Behind a robot's base stands a wiring box, open at the top. It needs a removable hood that presses a foam seal by the right amount. Datum: the robot's vertical axis at floor level; x rearward, z up.

Neighbours:
- Box: x = 347 to 493, y = ±185, top at z = 153, weld beads at both ends.
- Foam frame on its top, 3 mm thick, to be squeezed to 2 mm and never flattened.
- Six M4 nuts in the box top at x = 359 and 481, y = 0 and ±150.
- The base's foot, flat at z = 28, beside the box.
- The box's rear wall carries a plug connector that must stay free.
- A stop on the turning turret sweeps above z = 164, out to 345 mm from the axis.

It stands where people mop and kick. 300 a year.

The foam's squeeze should not depend on how hard the screws are tightened. So the hood's two sides reach down to the foot and stand on it. Their height puts the top's underside at z = 155, 2 mm above the box.

That holds only right beside the sides. Between them the 2 mm top spans 376 mm. Even with its ends held stiff, and the foam's own push aside, some 150 N in the middle bends it down by the whole 2 mm, and one tightened M4 screw pulls with over 1,000 N. With the sides alone, the screws could still flatten the foam. So each of the six screws passes through a loose steel spacer between box and hood, 2 mm thick, 4.3 mm inside and 8 mm outside. The screw then clamps steel on steel, and the foam beside it stays at 2 mm however hard the screw is tightened. The foam's designer is asked to open its six screw holes to 9 mm, so that the spacers fit in them.

One blank of 2 mm DC01, laser-cut and bent twice, gives the top and both sides. Front and rear stay open, which leaves the connector free. Steel sheet stands kicks and takes paint.

The top runs from x = 345 to 495, 2 mm past the box at each edge. The sides' inner faces are at y = ±188, 3 mm off the box's ends, so the weld beads have room. The top starts where the turret's stop ends its reach, and at z = 157 it lies 7 mm below it, so the two cannot touch.

Six 4.5 mm holes meet the nuts. The sides also run forward, in a sloping wing, to x = 292.

The model, in OpenSCAD:

```openscad
// Hood.

$fn = 96;
eps = 0.01;

CLEARANCE = 4.5;  // M4
FOOT_HIGH = 28;
PLATE_THICK = 3;
SHEET = 2;
BEND = 2;
BOX_FRONT = 347;
BOX_BACK = 493;
BOX_WIDE = 182;
BOX_TOP = 153;
HOOD_WING = 292;
BOX_OUT = BOX_WIDE + PLATE_THICK;
HOOD_UNDER = BOX_TOP + 2;  // a steel spacer round each screw, 2 thick, keeps this gap
HOOD_SCREWS = [for (x = [BOX_FRONT + 12, BOX_BACK - 12], y = [-150, 0, 150]) [x, y]];
HOOD_WIDE = BOX_OUT + 2 * SHEET + 1;

out = BEND + SHEET;
inner = HOOD_WIDE - SHEET;
bent = HOOD_UNDER - BEND;

// An arch with rounded shoulders and straight legs that end at z = low.
module arch(wide, r, low) {
    hull() {
        for (s = [-1, 1])
            translate([s * (wide - r), bent]) circle(r);
        translate([-wide, low]) square([2 * wide, bent - low]);
    }
}

// The top sheet with its bends; the legs run down into the sides.
module top_sheet() {
    translate([BOX_FRONT - 2, 0, 0])
        rotate([90, 0, 90])
            linear_extrude(BOX_BACK - BOX_FRONT + 4)
                difference() {
                    arch(HOOD_WIDE, out, bent - out);
                    arch(inner, BEND, bent - out - eps);
                }
}

module hood_side() {
    foot_r = 2;
    wing_r = 10;
    wing_high = 74;
    slope = atan2(BOX_FRONT - 2 - HOOD_WING, bent - wing_high);  // from upright
    hull() {
        for (x = [HOOD_WING + foot_r, BOX_BACK + 2 - foot_r])
            translate([x, FOOT_HIGH + foot_r]) circle(foot_r);
        translate([HOOD_WING + wing_r, wing_high - wing_r * tan(slope / 2)]) circle(wing_r);
        polygon([
            [BOX_BACK + 2, FOOT_HIGH + foot_r],
            [BOX_BACK + 2, bent],
            [BOX_FRONT - 2, bent]
        ]);
    }
}

difference() {
    union() {
        top_sheet();
        for (s = [-1, 1])
            translate([0, s * (inner + SHEET / 2), 0])
                rotate([90, 0, 0])
                    linear_extrude(SHEET, center = true) hood_side();
    }
    for (p = HOOD_SCREWS)
        translate([p[0], p[1], HOOD_UNDER - eps])
            cylinder(d = CLEARANCE, h = SHEET + 2 * eps);
}
```
